A drone's flight controller (72 x 46 mm, 87 g), power module (54 x 38 mm, 41 g) and receiver (52 x 40 mm, 17 g) need a removable deck over the open well in its body, with the controller in the middle and the others 48 mm to either side along y. The body offers four M3 threads at (±43, ±74.5) from the well's centre, and bundles of leads must come up out of the well, a hexagon 132 mm across flats with corners on the x axis, past the deck's sides. Six two-bladed rotors shake everything at 3,100 rpm in hover and up to 4,330 rpm, and the controller holds the gyroscopes; 2,000 a year.

The gyroscopes ride on this piece, so stiffness decides it. It is laser cut from 4 mm 5052 aluminium and anodised, flat and without a tool of its own.

Seen as a strip 76 mm wide and 149 mm between screws, with pinned ends, it has a stiffness of about 410 N/mm. With roughly 0.18 kg moving, it rings near 240 Hz. The rotors turn at 72 Hz at most. Their blade pulses come twice a turn, at 103 to 144 Hz. A 2.5 mm sheet would save 53 g, but with about 100 N/mm and roughly 0.15 kg moving it would ring near 130 Hz, among those pulses, and could resonate under the gyroscopes. Screws that hold the ends flat raise the frequency, but this sum can't count on them. M3 x 8 screws leave 4 mm for the threads. At 240 Hz the plate clears the pulses themselves but not their weaker overtone, at 207 to 289 Hz, so vibration at the controller should still be measured.

The outline is 162 mm long and 100 mm wide at the screws. Between them it narrows to 76 mm, just wider than the controller, which leaves up to 38 mm of open well on each side for the leads. The four 3.4 mm holes are its only fixings; the modules stick on with pads.

CAD program (FreeCAD, mm):

```python
"""Electronics plate."""

import math
import FreeCAD as App
import Part
from FreeCAD import Vector

LEG_SECTORS = (60, 120, 240, 300)
COVER_SCREW_R = 86
PLATE_T = 4  # keeps its resonance above the rotors' blade pulses


def polar(r, angle):
    a = math.radians(angle)
    return r * math.cos(a), r * math.sin(a)


def both_sides(points):
    return points + [(x, -y) for x, y in points[::-1] if y]


COVER_SCREWS = [polar(COVER_SCREW_R, a) for a in LEG_SECTORS]  # over the body's four M3 threads

half = [(38, 58), (50, 70), (50, 81)]
points = [Vector(x, y, 0) for x, y in both_sides([(-x, y) for x, y in half] + half[::-1])]
plate = Part.Face(Part.makePolygon(points + points[:1])).extrude(Vector(0, 0, PLATE_T))
corners = [e for e in plate.Edges if e.BoundBox.ZLength > PLATE_T / 2]
plate = plate.makeFillet(5, corners)

holes = [Part.makeCylinder(3.4 / 2, PLATE_T, Vector(x, y, 0)) for x, y in COVER_SCREWS]
plate = plate.cut(holes)

result = plate
Part.show(result)
```
